- The last wheel in a toy car's reduction gear: it takes power from a pinion and turns the shaft it sits on.
- Mate: an acetal pinion with 12 teeth, module 0.6, 20 degrees, shifted +0.25, on an axis 11.7 mm away. Ratio 2.25:1.
- Datum: the housing wall. The pinion's teeth run from 0.6 to 4.2 mm off it. The next gear on this shaft begins at 3.8 mm, and a large wheel beside it at 4.2 mm.
- Shaft: steel, 2 mm, knurled, with a 3 mm shoulder 0.2 mm off the wall; the wheel must turn with it.
- Torque at stall: at most 90 N mm, before losses.
- Runs in grease, both ways, at about 370 rpm. It must be quiet and cheap.
- 20,000 a year.

The ratio asks for 27 teeth. I shift them by -0.25, so the centres stay at 11.7 mm, and thin them for 0.12 mm of backlash.

PA6 runs more quietly and wears less against acetal than acetal on itself, and moulding gives finished teeth. At stall the tooth force is 90 / 8.1 = 11 N. Shifted and thinned, a tooth is only 0.84 mm thick at its root. It bears the whole force up to about the pitch circle, 1 mm above the root; nearer the tip, two teeth share it. On a 2 mm face that is 6 x 11 x 1 / (2 x 0.84 x 0.84), about 47 MPa, which is about where moist nylon yields. But 90 N mm takes a full 3 V at the motor. The resistance of the cells and fuses leaves two thirds of it, so about 31 MPa, which moist nylon still bears.

The hub is 4 mm across and 3.4 mm long, so it fills the space from the shoulder to 0.2 mm short of the next gear. The rim sits 1 mm back from that end, well clear of the large wheel. The bore is 1.96 mm, a press on the knurl, with its lead-in on the shoulder's side.

The gate would leave a pip facing the wall, only 0.6 mm away. It lies in a pocket 0.4 mm deep, so it cannot rub.

CAD program (build123d, mm):

```python
"""Output wheel. z = 0 is the hub's end beside the next gear, 3.6 mm off the housing wall; z runs toward the wall."""

from math import acos, cos, degrees, pi, radians, sin, tan
from build123d import *

PRESS = 0.04  # of metal pins and shafts in their seats; knurls add 0.1
PLAY = 0.2  # in plain bearings
SHAFT = 2
SHAFT_CHAMFER = 0.25
PRESSURE_ANGLE = 20
SPUR_MODULE = 0.6
WHEEL_TEETH = 27
SPUR_SHIFT = 0.25
SPUR_BACKLASH = 0.12
ADDENDUM = 1.15  # long teeth, which stay in mesh when the bearings' play is taken up
GEAR_STEP = 3.6
GEAR_WIDTH = 2
GEAR_HUB = 4
GEAR_HUB_LENGTH = 1
GATE_AT, GATE_POCKET, GATE_POCKET_DEPTH = 4.5, 2.6, 0.4  # in the output wheel
UP = Align.CENTER, Align.CENTER, Align.MIN
DOWN = Align.CENTER, Align.CENTER, Align.MAX


def polar(radius, angle):
    return radius * cos(radians(angle)), radius * sin(radians(angle))


def profile(*points):
    """Half a section through the z axis, from (radius, z) corners."""
    with BuildSketch(Plane.XZ) as sketch:
        Polygon(*points, align=None)
    return sketch.sketch


def shaft_hole(diameter, start, end):
    """The room of a round seat along z, with a lead-in at its start."""
    lead = SHAFT_CHAMFER * (1 if end > start else -1)
    with BuildPart() as part:
        revolve(profile((0, start), (diameter / 2 + SHAFT_CHAMFER, start), (diameter / 2, start + lead), (diameter / 2, end), (0, end)))
    return part.part


def teeth(count, root, flank, plane):
    """A toothed outline with a tooth on +x. flank: (radius, half angle) at the flank's foot, middle and tip."""
    foot, tip, step = flank[0], flank[-1], 360 / count
    with BuildLine() as tooth:
        for side in (-1, 1):
            ThreePointArc(*[polar(radius, side * half) for radius, half in flank])
            if root < foot[0]:
                Line(polar(root, side * foot[1]), polar(foot[0], side * foot[1]))
        Line(polar(tip[0], -tip[1]), polar(tip[0], tip[1]))
        Line(polar(root, foot[1]), polar(root, step - foot[1]))
    return plane * Face(Wire([edge.rotate(Axis.Z, k * step) for k in range(count) for edge in tooth.edges()]))


def spur_teeth(count, shift, backlash, z):
    """Involute teeth."""
    pressure, pitch = radians(PRESSURE_ANGLE), SPUR_MODULE * count / 2
    base, root, tip = pitch * cos(pressure), pitch - (ADDENDUM + 0.25 - shift) * SPUR_MODULE, pitch + (ADDENDUM + shift) * SPUR_MODULE
    thickness = SPUR_MODULE * (pi / 2 + 2 * shift * tan(pressure)) - backlash

    def half(radius):
        roll = acos(base / radius)
        return degrees(thickness / 2 / pitch + tan(pressure) - pressure - tan(roll) + roll)

    foot = max(base, root)
    return teeth(count, root, [(r, half(r)) for r in (foot, (foot + tip) / 2, tip)], Plane.XY.offset(z))


def half(centre, axis, pole):
    return Plane(centre, axis, pole).location


with BuildPart() as part:
    Cylinder(GEAR_HUB / 2, GEAR_STEP - PLAY, align=UP)
    extrude(spur_teeth(WHEEL_TEETH, -SPUR_SHIFT, SPUR_BACKLASH, GEAR_HUB_LENGTH), GEAR_WIDTH)
    add(shaft_hole(SHAFT - PRESS, GEAR_STEP - PLAY, 0), mode=Mode.SUBTRACT)
    with Locations((GATE_AT, 0, GEAR_HUB_LENGTH + GEAR_WIDTH)):  # a pocket that keeps the gate's pip off the wall
        Cone(GATE_POCKET / 2 - GATE_POCKET_DEPTH, GATE_POCKET / 2, GATE_POCKET_DEPTH, align=DOWN, mode=Mode.SUBTRACT)

result = part.part
```
